The rear half of a low lifting vehicle needs a removable skin; 300 a year. Positions are x behind the wheel axle, y from the centreline and z above the floor, in mm.
- Chassis rim: top at z 70, sides at y ±340, end rounded to radius 487, corners bevelled from (318, ±340) to (386, ±297) and rounded to 40.
- Contents reach z 225. On a level floor a platform comes down to z 256 and must leave 25 for a finger. It tilts along when this half swings, and then comes up to 3 nearer.
- The front cover ends at x -5. This cover swings ±3° against it about an axis at x -100, z 92.
- A lift guard passes through the top, with corners at (226, ±46), (168, ±144), (66, ±229) and (2, ±229). It comes up to 5.5 nearer from the front.
- Wheel housings: 119 to each side of the axle, 114.5 above it; axle at z 85.
- End panel: shows to y ±287 at the rim and ±277 at z 176.
- M5 screws from above, in cups of 22 bore, at (272, ±185) and (386, ±158). M6 side screws at x 177 and 210, z 81.

Height is the tightest point. Contents at 225 and a finger gap under 256 leave 6 mm, so the top is at 231 with a 3.5 mm wall, 2.5 clear of the contents.

The part is about half a metre long and 680 mm wide, and 300 a year suits vacuum forming in ABS over one raised tool. The walls lean 2 degrees so that the shell leaves the tool, and the shoulder and top edge are well rounded so that the sheet does not thin at a sharp corner.

All openings are routed afterwards. The front edge is at x 5. At the top, 139 mm over the swing axis, 3 degrees moves it 7.3 mm, so the 10 mm gap stays open. The guard's opening stands 4.5 mm off, and is shifted 3 mm further back for the swing. The wheel arches have a radius of 122, which leaves 7.5 mm over the housing for the 5.7 mm that the cover falls there. The side screws get slots of 15 x 6.6 mm, which take up forming scatter lengthwise.

The model, in CadQuery:

```python
"""Rear cover."""

import math
import cadquery as cq

BODY_R, BODY_HALF_W = 487, 340                    # the ends lie on the spin circle
BEVEL_X, BEVEL_Y, CORNER_R = 318, 297, 40         # a corner bevel leaves the side at x and meets the end at y
BAND_TOP = 70
COVER_FOOT = BAND_TOP + 0.3                       # the covers stand on their posts, clear of the band
NOSE_TOP, SHOULDER_Z, COVER_TOP = 176, 192, 231   # on a level floor the lowered deck leaves a finger 25 over the covers, ISO 13854
COVER_DRAFT, SHOULDER_LEAN, SHOULDER_R, EDGE_R = 2, 15, 60, 8
WALL = 3.5
SPLIT_GAP = 10
AXLE_Z, ARCH_R = 85, 122
SIDE_SCREW_X = (177, 210)
SLOT_Z = 81
SLOT = (15, 6.6)
CUP_BORE = 22
REAR_POSTS = [(x, s * y) for x, y in ((272, 185), (386, 158)) for s in (-1, 1)]    # staggered, so that the cover slides off past them
REAR_WINDOW = (287, 277, 176)
DECK_TOP = 270
GUARD_EDGE, GUARD_CORNER_R = [(226, 46), (168, 144), (66, 229), (2, 229), (-45, 174), (-210, 147), (-238, 40)], 22
GUARD_GAP, GUARD_SWING = 4.5, 3                   # the rear cover stands further off, as it swings with the hinge
SIDES = (-1, 1)


def sin(degrees):
    return math.sin(math.radians(degrees))


def cos(degrees):
    return math.cos(math.radians(degrees))


def tan(degrees):
    return math.tan(math.radians(degrees))


def rounded(outline, radius, growth):
    """A closed outline with its corners rounded, then moved outwards by growth."""
    wire = outline.val()
    wire = wire.fillet2D(radius, wire.Vertices())
    return cq.Workplane(outline.plane).newObject(wire.offset2D(growth)).toPending()


def plan(inset=0, z=0):
    """The body's outline at the band's top edge, set in by inset and laid at height z."""
    corner_x = math.sqrt(BODY_R ** 2 - BEVEL_Y ** 2)
    outline = (
        cq.Workplane("XY", origin=(0, 0, z))
        .moveTo(corner_x, -BEVEL_Y)
        .threePointArc((BODY_R, 0), (corner_x, BEVEL_Y))
        .lineTo(BEVEL_X, BODY_HALF_W)
        .lineTo(-BEVEL_X, BODY_HALF_W)
        .lineTo(-corner_x, BEVEL_Y)
        .threePointArc((-BODY_R, 0), (-corner_x, -BEVEL_Y))
        .lineTo(-BEVEL_X, -BODY_HALF_W)
        .lineTo(BEVEL_X, -BODY_HALF_W)
        .close()
    )
    return rounded(outline, CORNER_R, -inset)


def lean(z):
    """How far the cover's wall has leaned in at height z."""
    return (z - BAND_TOP) * tan(COVER_DRAFT)


def skin(inset=0, foot=BAND_TOP - 10):
    """The cover's outer body, or with an inset the room under it."""
    crease = SHOULDER_Z - inset * tan((SHOULDER_LEAN + COVER_DRAFT) / 2)
    body = plan(inset + lean(foot), foot).extrude(crease - foot, taper=COVER_DRAFT)
    body = (
        body.faces(">Z").wires().toPending()
        .extrude(COVER_TOP - inset - crease, taper=SHOULDER_LEAN)
    )
    shoulder = cq.selectors.BoxSelector(
        (-BODY_R, -BODY_R, crease - 0.1), (BODY_R, BODY_R, crease + 0.1)
    )
    body = body.edges(shoulder).fillet(SHOULDER_R - inset)
    return body.faces(">Z").edges().fillet(EDGE_R - inset)


def window_outline(window):
    """The opening for an end panel, in (y, z)."""
    foot, head, top = window
    below = foot + (foot - head) * 10 / (top - BAND_TOP)
    corners = [(-below, BAND_TOP - 10), (below, BAND_TOP - 10), (head, top), (-head, top)]
    return cq.Sketch().polygon(corners + corners[:1]).vertices(">Y").fillet(9).reset()


def side_cut(s, z):
    """Arch and slots are cut square to the far wall, on which the cover lies"""
    return cq.Plane(
        origin=(0, s * BODY_HALF_W, z),
        xDir=(-s, 0, 0),
        normal=(0, s * cos(COVER_DRAFT), -sin(COVER_DRAFT)),
    )


def guard_opening():
    outline = (
        cq.Workplane("XY", origin=(GUARD_SWING, 0, SHOULDER_Z))
        .polyline(GUARD_EDGE + [(x, -y) for x, y in GUARD_EDGE[::-1]])
        .close()
    )
    return rounded(outline, GUARD_CORNER_R, GUARD_GAP).extrude(DECK_TOP - SHOULDER_Z)


def cover(window, posts):
    """The formed shell of the rear end with its openings."""
    room = (
        cq.Workplane("XY")
        .box(600 - SPLIT_GAP / 2, 800, DECK_TOP - COVER_FOOT, centered=(False, True, False))
        .translate((SPLIT_GAP / 2, 0, COVER_FOOT))
    )
    shell = skin().cut(skin(WALL, BAND_TOP - 20)).intersect(room)
    shell = shell.cut(guard_opening())
    shell = shell.cut(
        cq.Workplane("XY", origin=(0, 0, NOSE_TOP - 10))
        .pushPoints(posts)
        .circle(CUP_BORE / 2)
        .extrude(DECK_TOP - NOSE_TOP + 10)
    )
    shell = shell.cut(
        cq.Workplane("YZ", origin=(350, 0, 0)).placeSketch(window_outline(window)).extrude(200)
    )
    for s in SIDES:
        arch = cq.Workplane(side_cut(s, AXLE_Z)).workplane(offset=-40).circle(ARCH_R).extrude(50)
        slots = (
            cq.Workplane(side_cut(s, SLOT_Z))
            .pushPoints([(-s * x, 0) for x in SIDE_SCREW_X])
            .slot2D(*SLOT)
            .extrude(10, both=True)
        )
        shell = shell.cut(arch).cut(slots)
    return shell


result = cover(REAR_WINDOW, REAR_POSTS)
```
